The flight battery of a camera drone needs a flat bed. Datum: the aircraft's centreline for x, its middle for y.

The bed lies on two bars, 12 mm wide and 3 mm thick, running across at y = -112 and y = 12. Each offers 3.4 mm holes at x = ±30 for M3 bolts with nuts below. Screw heads 5.7 mm across stand higher than the bars at x = ±55, at y = -112, -82 and 12. Keep clear of them.

Packs differ in length and are held by straps up to 45 mm wide, so give three places to thread them, with the top free of anything that could pierce a pack. The load is 4.2 kg, or 75 N at full thrust. When the rescue parachute opens, it pulls with 1,300 N on an aircraft of 8.35 kg, and the load presses on the bed with about 650 N; the pack must not come loose then. Grit and damp are normal. One per aircraft, 1,000 a year.

A soft battery pack wants a bed that is flat and does not conduct, so the tray is routed from 3 mm glass-epoxy laminate.

The four bolts are countersunk, so their heads lie flush under the pack. Three slots of 48 x 16 mm, 45 mm apart, take the straps.

The weakest place is the middle slot, where about 52 mm of width remains. With 75 N spread over the 124 mm between the bars, bending there is 75 x 124 / 8 = 1,160 N mm, on 77 mm³: 15 MPa.

The parachute's 650 N make that 650 x 124 / 8 = 10,100 N mm, or 131 MPa. Phenolic laminate does not conduct either, but it breaks at about 100 to 150 MPa, so a tray of it might crack in a rescue. Glass-epoxy laminate bears over 340 MPa, 2.6 times what is needed. The tray weighs about 81 g in it, some 20 g more than in phenolic.

The two bars pass on the same 650 N, about 325 N each. The tray is 92 mm wide at the front bar. Between the screws at x = ±55 the load bends that bar with 325 / 2 x (55 - 23) = 5,200 N mm, on 18 mm³: 289 MPa. A narrower pack bends it more, and so does the frame round it, which is carried farther out. Phenolic laminate would break there too, so the bars' designer is asked to make them of glass-epoxy laminate as well. At 3 mm its 340 MPa leave little to spare, so the bars' thickness must still be checked, in the middle and at their screw holes.

The neighbouring screw heads begin 52.1 mm from the centreline. Beside them the tray stays within 51 mm, and it widens to 58 mm only between y = -26 and 6, where there are none. It is 178 mm long, and its front end narrows. All outer corners are rounded.

The model, in CadQuery:

```python
"""Battery tray."""

import cadquery as cq

M3_HOLE = 3.4
M3_SUNK_D = 6.7  # head of ISO 10642
CROSSBAR_Y = (-112, 12, 184)
TRAY_SCREW_X = 30
TRAY_T = 3  # glass-epoxy laminate; phenolic might crack when the parachute opens
TRAY_HALF = [(25, -155, 4), (37, -124, 4), (49, -108, 6), (50, -40, 4), (58, -26, 4), (58, 6, 2), (51, 6, 2), (51, 23, 3)]
TRAY_SLOT, TRAY_SLOT_Y = (48, 16), (-7, -52, -97)


def plate(corners, thickness):
    """A plate through corners (x, y, corner radius)."""
    body = cq.Workplane("XY").polyline([(x, y) for x, y, _ in corners]).close().extrude(thickness)
    for x, y, radius in corners:
        body = body.edges(cq.selectors.NearestToPointSelector((x, y, thickness / 2))).fillet(radius)
    return body


TRAY_SCREWS = [(s * TRAY_SCREW_X, y) for y in CROSSBAR_Y[:2] for s in (-1, 1)]

slots = (
    cq.Workplane("XY")
    .pushPoints([(0, y) for y in TRAY_SLOT_Y])
    .rect(*TRAY_SLOT)
    .extrude(TRAY_T)
    .edges("|Z")
    .fillet(3)
)

tray = (
    plate(TRAY_HALF + [(-x, y, r) for x, y, r in TRAY_HALF[::-1]], TRAY_T)
    .cut(slots)
    .faces(">Z")
    .workplane(origin=(0, 0, TRAY_T))
    .pushPoints(TRAY_SCREWS)  # the screws lie flush under the battery
    .cskHole(M3_HOLE, M3_SUNK_D, 90)
)

result = tray
```
